On each hip of a padded belt sits a ladder-lock adjuster for 50 mm webbing. Something has to tie it to the belt's outer cloth, and that is this part.

Measured from the axis of the adjuster's anchor bar:
- The bar is 4 mm thick and 51 mm long between its cheeks.
- Behind it the belt is flat. A riveted metal plate begins 59 mm back, and nothing may lie under or over that plate.

The belt carries the device's weight by friction, which puts about 70 N through each adjuster. The adjuster should tip freely when the wearer tightens the belt. It is sewn in the workshop, and sees sweat and rubbing. Ten a year.

A strip of 50 mm webbing, 1.5 mm thick, fills the bar's 51 mm with just enough room to pivot. At 70 N it carries 70 / (50 × 1.5) = 0.9 MPa, so the stitching and not the strip limits the strength.

The strip lies on the belt for 58 mm, which stops short of the plate. It goes up round the bar and comes back on itself. The fold needs about 8 mm to settle flat, and the next 22 mm is doubled for sewing. Behind that, 28 mm of single webbing is left for stitching to the belt alone, so the seam steps down from two layers to one.

Measured along the middle of its thickness, the blank is about 98 mm long. It is cut flat by laser with square ends, then folded by hand through the adjuster. It has to be threaded before it is sewn, because the bar is closed at both ends.

The part in FreeCAD (millimetres):

```python
"""Adjuster loop.

The origin is the middle of the strip's rear end, on the belt's face. x runs forward and z away from the belt;
the axis of the adjuster's anchor bar lies at x = 58, z = 3.5.
"""

import math
import FreeCAD as App
import Part
from FreeCAD import Vector

WEB_T = 1.5
PLY = WEB_T + 0.1  # from one layer of webbing to the next
WEB_W = 50
LOOP_L = 58
FOLD_R = 2
FOLD_SLOPE = 30
SEWN_L = 22


def sin(degrees):
    return math.sin(math.radians(degrees))


def cos(degrees):
    return math.cos(math.radians(degrees))


def strip_places(legs, t):
    """The place of the strip's underside at the start of each leg, and at its end."""
    places = [App.Placement()]
    for leg in legs:
        if isinstance(leg, tuple):
            centre = Vector(0, 0, leg[1] + t if leg[0] > 0 else -leg[1])
            turn = App.Placement(Vector(0, 0, 0), App.Rotation(Vector(0, 1, 0), -leg[0]), centre)
            places.append(places[-1] * turn)
        else:
            places.append(places[-1] * App.Placement(Vector(leg, 0, 0), App.Rotation()))
    return places


def strip_section(legs, t):
    places, sides = strip_places(legs, t), []
    for z in (0, t):
        offset = Vector(0, 0, z)
        points = [p.multVec(offset) for p in places]
        side = []
        for leg, place, a, b in zip(legs, places, points, points[1:]):
            if isinstance(leg, tuple):
                middle = place * strip_places([(leg[0] / 2, leg[1])], t)[-1]
                side.append(Part.Arc(a, middle.multVec(offset), b).toShape())
            else:
                side.append(Part.LineSegment(a, b).toShape())
        sides.append(side)
    start, end = [Part.LineSegment(p.Base, p.multVec(Vector(0, 0, t))).toShape() for p in (places[0], places[-1])]
    return Part.Face(Part.Wire(sides[0] + [end] + sides[1][::-1] + [start]))


def fold(length):
    """Legs that take webbing up round a bar, and lay so much of it back on itself."""
    slope = ((2 * FOLD_R + WEB_T) * cos(FOLD_SLOPE) - PLY) / sin(FOLD_SLOPE)
    return [(180 + FOLD_SLOPE, FOLD_R), slope, (-FOLD_SLOPE, FOLD_R), length]


section = strip_section([LOOP_L, *fold(SEWN_L)], WEB_T)
result = section.translated(Vector(0, -WEB_W / 2, 0)).extrude(Vector(0, WEB_W, 0))
Part.show(result)
```
